Please draw the removable side panel of a robot's control cabinet, the side where the warm air leaves. x is measured forward from the arm's axis, z up from the floor.

The panel lies on a flat steel frame whose outer edge runs from x −235 to 740 and z 195 to 1,000, with the top sloping down at 18° from x 224. The frame is 90 mm wide, 45 at the bottom. It has M5 threads at (14, 926), (−165, 836), (−165, 313), (−97, 226), (578, 226), (668, 313) and (668, 685).

A fan behind the panel blows 60 m³/h out through a box, 194 mm square and 30 mm deep inside, centred on (503, 419). The box and two hanging studs are fixed to the panel's back, without marks on the front. Fingers must not reach in, and the deck at z 195 must not be touched. Indoor dust. 500 a year.

Steel sheet suits a panel with a box and studs welded to its back. It is laser cut from 2 mm DC01, which also cuts every vent hole in the same pass, and painted.

The edge lies 46 mm inside the frame's outline, so the panel overlaps the 90 mm frame by 44 mm and the M5 holes sit about mid-way in that overlap. They are 5.5 mm. The bottom edge is 2 mm above the deck. The upper corners have 22 mm radius.

The vent has 47 holes in a centre and three rings, of 8, 16 and 22. At 9 mm each they let in a fingertip at most. ISO 13857 asks for 20 mm behind such a hole, and the box keeps the fan 30 mm back. The outer ring ends 91.5 mm from the centre, inside the box's 97. Together they open 2,990 mm², so 60 m³/h leaves at 5.6 m/s.

CAD program (build123d, mm):

```python
"""Vent panel, drawn flat: x is forward, y is the height above the floor, and z = 0 is the front face."""

import math
from build123d import *

CUT = Mode.SUBTRACT
CLEAR = {2.5: 2.9, 3: 3.4, 4: 4.5, 5: 5.5, 6: 6.6, 8: 9, 10: 11, 12: 13.5}
MOUNT_Z = 1000  # the arm's mounting face above the floor
CAB_REAR = -235
CAB_KINK = 224
CAB_FRONT = 740
DECK_Z = 180
DECK_T = 15
CAB_Z = DECK_Z + DECK_T
SLOPE = 18
PANEL_T = 2
EDGING = 46
LATCHES = [(14, 926), (-165, 836), (-165, 313), (-97, 226), (578, 226), (668, 313), (668, 685)]
VENT_AT, VENT_HOLE, VENT_RINGS = (503, 419), 9, [(0, 1, 0), (29, 8, 22.5), (58, 16, 11.25), (87, 22, 0)]  # radius, holes, the first one's angle


def outline(points, plane=Plane.XY):
    """A sketch through (u, v) corners; a third number chamfers that corner, or rounds it if negative."""
    with BuildSketch() as sketch:
        with BuildLine():
            Polyline([p[:2] for p in points], close=True)
        make_face()
        for u, v, size in (p for p in points if len(p) == 3):
            corner = sketch.vertices().sort_by_distance((u, v, 0))[0]
            chamfer(corner, size) if size > 0 else fillet(corner, -size)
    return plane * sketch.sketch


def cabinet_corners(inset, sill):
    """The cabinet's side outline, moved in by inset, from the rear foot over the top to the front foot."""
    top, kink, front = MOUNT_Z - inset, CAB_KINK - inset * math.tan(math.radians(SLOPE / 2)), CAB_FRONT - inset
    return [(CAB_REAR + inset, CAB_Z + sill), (CAB_REAR + inset, top), (kink, top), (front, top - (front - kink) * math.tan(math.radians(SLOPE))), (front, CAB_Z + sill)]


def cabinet_side(inset, sill, radius, plane=Plane.XY):
    first, *bends, last = cabinet_corners(inset, sill)
    return outline([last, *[(*p, -radius) for p in reversed(bends)], first], plane)


with BuildPart() as panel:
    with BuildSketch():
        add(cabinet_side(EDGING, 2, 22))
        with Locations(VENT_AT):
            for ring in VENT_RINGS:
                with PolarLocations(*ring):
                    Circle(VENT_HOLE / 2, mode=CUT)
        with Locations(*LATCHES):
            Circle(CLEAR[5] / 2, mode=CUT)
    extrude(amount=PANEL_T)

result = panel.part
```
